Needed: the nut that holds a swivelling paint cup on a spray gun, 30,000 a year. Slackened a little, it frees the cup to turn; unscrewed further, it should draw the cup's cone out of its seat.

Distances are from the end face of the gun's nipple, positive towards the cup. The nipple has a G1/4 thread from −6.5 to 0 mm; behind it, at −8.5 mm, is a 14 mm hexagon. The cup's tail has an 11 mm head with a shoulder at 3 mm, then a 9 mm neck up to the elbow's face at 7.5 mm. The nut is slipped over the neck before the elbow is fixed.

It must pull with at least 400 N to hold the cup; a strong hand on a spanner may reach 2 kN. Paint and thinner get on it.

I make it from 17 mm hexagon brass bar, drilled, tapped and nickel plated. Over a 13.16 mm thread that leaves 1.9 mm of wall at the flats.

The G1/4 thread runs 7.4 mm in from the open end and covers the nipple's whole thread. Past it an 11.8 mm bore clears the tail's head and ends in a flat floor at 3 mm, which bears on the shoulder. The floor is 2 mm thick with a 9.3 mm hole, an easy fit on the 9 mm neck. At 2 kN it sees about 29 MPa in shear round the 11 mm head.

The nut is 11.5 mm long. Its open end stops 2 mm short of the nipple's hexagon, so it tightens on the cone and not on the metal behind. Its back is 2.5 mm from the elbow. Unscrewed by just under two turns it meets the elbow, and from then on it pushes the cone out.

The part in FreeCAD (millimetres):

```python
"""Union nut."""

from math import cos, radians, sin, tan
import FreeCAD as App
import Part
from FreeCAD import Vector

G14 = 13.16  # G1/4, ISO 228
TAIL_HEAD = 3
START = -6.5
TO = TAIL_HEAD + 2
FLATS = 17

d = FLATS * 1.16
edge = 0.09 * FLATS
slope = tan(radians(30))

# a turned piece, with its edges broken
profile = Part.makePolygon([
    Vector(0, 0, START),
    Vector(d / 2 - edge, 0, START),
    Vector(d / 2, 0, START + edge * slope),
    Vector(d / 2, 0, TO - edge * slope),
    Vector(d / 2 - edge, 0, TO),
    Vector(0, 0, TO),
    Vector(0, 0, START),
])
turned = Part.Face(profile).revolve(Vector(0, 0, 0), Vector(0, 0, 1), 360)

bottom = Vector(0, 0, START)
r = FLATS / cos(radians(30)) / 2
corners = [
    Vector(r * cos(radians(a)), r * sin(radians(a)), START)
    for a in range(0, 360, 60)
]
hexagon = Part.Face(Part.makePolygon(corners + corners[:1]))
piece = hexagon.extrude(Vector(0, 0, TO - START)).common(turned)

# stepped hole, up from the bottom face
for diameter, depth in [(G14, 7.4), (11.8, 6.5 + TAIL_HEAD), (9.3, 12.5)]:
    piece = piece.cut(Part.makeCylinder(diameter / 2, depth, bottom))

# sunk to 13.6 at the mouth of the thread
result = piece.cut(
    Part.makeCone(13.6 / 2, G14 / 2, (13.6 - G14) / 2, bottom)
)
Part.show(result)
```
